The forearm of a hanging robot arm joins the roll joint to the wrist. Datum is the centre of its rear face, on the roll axis.

- Rear: a reducer output with a 100 mm pilot, six M8 on 62 mm and a 6 mm dowel at radius 31.
- The wrist's tilt axis crosses the roll axis squarely, 548 mm ahead. Its reducer sits to one side: flange 142 mm, pilot 120 mm, twelve M5 on 132 mm, flange seat 97 mm from the roll axis. The wrist turns beside it, with its face 66 mm from the roll axis.
- A belt drives that reducer from the outside. The motor, 80 mm square and 165 mm long, lies parallel, 250 mm behind the tilt axis, and points inward. Its round plate has four M5 on 126 mm. A cover, 176 mm wide, closes over the belt; six M5 hold it, each 80.5 mm from the nearer pulley's axis.
- Cables enter through a 44 mm bush, 60 mm ahead, on the other side.

The wrist weighs 11 kg; 30 kg hangs 165 mm beyond it. Keep it light. Eighteen a year.

The wrist needs one free side, so the forearm is a hollow body that ends in a single cheek. A356, sand-cast with one core, gives that shape in one piece; eighteen a year need only a pattern.

The body is round. It narrows to 83 mm radius, then swells to 105 mm where the motor lies across it. Its wall is 9 mm. At the narrow place the load makes about 220 N·m, under 2 MPa, so casting and stiffness set the wall, not strength.

The cheek runs from 68 to 120 mm off the axis and is 200 mm wide, enough to surround the 142 mm reducer flange. Its outer face is one machined plane for motor plate and belt cover, which keeps the pulleys in line.

At the rear, the floor is 15 mm thick, faced to 13 mm under the screws' ring. The pilot recess centres the part. The dowel gets a radial slot, so it sets only the angle. An 84 mm opening at the front lets the cables out.

CAD program (CadQuery, mm):

```python
"""Forearm."""

import math
import cadquery as cq


def grid(xs, ys):
    return [(x, y) for x in xs for y in ys]


def ring(d, count, start=0.0):
    return [(d / 2 * math.cos(a), d / 2 * math.sin(a)) for a in (math.radians(start + 360 * k / count) for k in range(count))]


def spaced(pitch, count, middle=0.0):
    return [middle + pitch * (k - (count - 1) / 2) for k in range(count)]


PITCH = {3: 0.5, 4: 0.7, 5: 0.8, 6: 1, 8: 1.25, 10: 1.5, 12: 1.75, 16: 2, 18: 1, 20: 2.5, 24: 3}  # coarse, but for M18
CLEAR = {3: 3.4, 4: 4.5, 5: 5.5, 6: 6.6, 8: 9, 10: 11, 12: 13.5, 16: 17.5, 20: 22, 24: 26}
DOWEL_PLAY, DOWEL_FLOAT = 0.04, 1  # a dowel's slot is so much wider than it, and leaves so much room at each end
SMALL_RING, SPOT = (46, 78, 3), 2  # it spreads the output screws' load over the aluminium, which is faced so deep under it
FLANGE, SPIGOT, FRONT = 142, 120, 34  # the WAVE_32 gearhead
CIRCLE, COUNT, SCREW = 132, 12, 5
OUT, OUT_CIRCLE, OUT_COUNT, OUT_SCREW = 100, 62, 6, 8
ZERO_SLOT = (6, 2)  # in both faces of each seam: a gauge key slides into the pair only at the joint's zero
RECESS = 3
SEAM = 2
DRAFT = 1.5
FOREARM = 850
SMALL_FLOOR = 15
ELBOW_FRONT = -300
WRIST_Y = -(FOREARM + ELBOW_FRONT - SEAM)
FOREARM_LINE = [(94, -4), (90, 40), (83, 120), (94, 210), (105, 290), (100, 355), (78, 392), (41, 404)]  # radius, distance from its face
FOREARM_MOUTH = 84
CHEEK, CHEEK_IN, CHEEK_OUT, BELT_SPAN = 200, 68, 120, 250
MOTOR_HOLE = 112
DISC_SCREWS = ring(126, 4)
COVER = 176
COVER_RIM = 15
COVER_SCREWS = [*grid(spaced(BELT_SPAN, 2), spaced(COVER - COVER_RIM, 2)), *grid(spaced(BELT_SPAN + COVER - COVER_RIM, 2), [0])]
ROLL_MOUTH = 36
LOOM_HOLE = 44
FOREARM_PORT = -60
X, Y = cq.Vector(1, 0, 0), cq.Vector(0, 1, 0)
STOCK = 4
SUNK = FRONT - RECESS - SEAM  # how far the gearhead's seat lies below the rim of its housing

FOREARM_FACE = cq.Plane((0, 0, 0), X, Y)
FOREARM_END = cq.Plane((0, -FOREARM_LINE[-1][1], 0), X, -Y)
FOREARM_SIDE = cq.Plane((-91, FOREARM_PORT, 0), Y, -X)
PITCH_RIM = cq.Plane((CHEEK_IN, WRIST_Y, 0), Y, -X)
PITCH_SEAT = cq.Plane((CHEEK_IN + SUNK, WRIST_Y, 0), Y, -X)
COVER_SEAT = cq.Plane((CHEEK_OUT, WRIST_Y + BELT_SPAN / 2, 0), Y, X)
PITCH_MOTOR = cq.Plane((CHEEK_OUT, WRIST_Y + BELT_SPAN, 0), Y, X)


def holes(spots, d, depth, face):
    """Plain holes that go down from a face."""
    return cq.Workplane(face).pushPoints(spots).circle(d / 2).extrude(-depth)


def tapped(spots, d, depth, face):
    """Blind tapped holes, drilled three pitches deeper than the thread."""
    drilled = holes(spots, round(d - PITCH[d], 1), depth + 3 * PITCH[d], face)
    return holes(spots, d, depth, face).union(drilled)


def boss(face, d, high, start=0):
    return cq.Workplane(face).workplane(offset=start).circle(d / 2).extrude(high)


def lead_in(face, d):
    """The 0.5 mm chamfer at the mouth of a bore."""
    return cq.Workplane(obj=cq.Solid.makeCone(d / 2 + 0.5, d / 2, 0.5, face.origin, face.zDir * -1))


def zero_slot(face, across):
    width, depth = ZERO_SLOT
    return cq.Workplane(face).center(-across / 4, 0).rect(across / 2, width).extrude(-depth)


def spindle(line):
    """A smooth body of revolution about -y through (radius, distance)."""
    return (
        cq.Workplane("XY")
        .spline([(-r, -y) for r, y in line])
        .lineTo(0, -line[-1][1])
        .lineTo(0, -line[0][1])
        .close()
        .revolve(360, (0, 0), (0, 1))
    )


# the cheek that carries the wrist and its belt
inner, outer, r = CHEEK_IN - STOCK, CHEEK_OUT + STOCK + 1, CHEEK / 2 + 10
lean = r * math.tan(math.radians(DRAFT))
drafted = (
    cq.Workplane("XZ")
    .polyline([(inner, 0), (inner + lean, -r), (outer - lean, -r), (outer, 0), (outer - lean, r), (inner + lean, r)])
    .close()
    .extrude(FOREARM)
)
cheek = (
    cq.Workplane(COVER_SEAT)
    .workplane(offset=STOCK + 1.5)
    .slot2D(BELT_SPAN + CHEEK, CHEEK)
    .extrude(inner - outer - 1)
    .edges("not |X")
    .fillet(14)
    .intersect(drafted)
)
skin = cheek.union(spindle(FOREARM_LINE))

floor = RECESS + SMALL_FLOOR
room = (
    spindle([(83, floor), *((r - 9, y) for r, y in FOREARM_LINE[1:-2]), (70, 385)])
    .union(boss(FOREARM_FACE, ROLL_MOUTH, -40, STOCK + 1))
    .union(boss(FOREARM_END, FOREARM_MOUTH, -40, 1))
    .union(boss(PITCH_MOTOR, MOTOR_HOLE, -80, 1))
)
part = skin.cut(room)

# The faced hub, the recess that a gearhead's output centres in, the holes for its screws, and the seat of their ring.
part = (
    part.cut(boss(FOREARM_FACE, 200, 3 * STOCK))
    .cut(holes([(0, 0)], OUT, RECESS, FOREARM_FACE))
    .cut(lead_in(FOREARM_FACE, OUT))
    .cut(holes(ring(OUT_CIRCLE, OUT_COUNT, 180 / OUT_COUNT), CLEAR[OUT_SCREW], floor, FOREARM_FACE))
    .cut(boss(FOREARM_FACE, SMALL_RING[1] + 2, -SPOT - 1, SPOT - floor))
    .cut(zero_slot(FOREARM_FACE, 200))
    .cut(holes([(0, 0)], SMALL_RING[0], floor, FOREARM_FACE))
)

# The dowel's slot points at the middle of its face: the pilot locates the piece, and the dowel only clocks it.
dowel, long, deep = 6, 16, 10  # its diameter and length, and how deep it sits in the output
width = dowel + DOWEL_PLAY
part = part.cut(
    cq.Workplane(FOREARM_FACE)
    .center(OUT_CIRCLE / 2, 0)
    .slot2D(2 * DOWEL_FLOAT + width, width)
    .extrude(-(RECESS + long - deep + 1))
)

# the cover's seat, faced flat
part = part.cut(cq.Workplane(COVER_SEAT).rect(BELT_SPAN + CHEEK + 20, CHEEK + 20).extrude(3 * STOCK))

# The faced rim, the counterbore for a gearhead's flange, its pilot bore and its tapped holes.
part = (
    part.cut(boss(PITCH_RIM, CHEEK + 4, 3 * STOCK))
    .cut(holes([(0, 0)], FLANGE + 4, SUNK, PITCH_RIM))
    .cut(zero_slot(PITCH_RIM, CHEEK + 4))
    .cut(holes([(0, 0)], SPIGOT, 24, PITCH_SEAT))
    .cut(lead_in(PITCH_SEAT, SPIGOT))
    .cut(tapped(ring(CIRCLE, COUNT, 180 / COUNT), SCREW, 2 * SCREW + 3, PITCH_SEAT))
)

part = (
    part.cut(tapped(COVER_SCREWS, 5, 11, COVER_SEAT))
    .cut(tapped(DISC_SCREWS, 5, 13, PITCH_MOTOR))
    .cut(holes([(0, 0)], LOOM_HOLE, 30, FOREARM_SIDE))
)

result = part
```
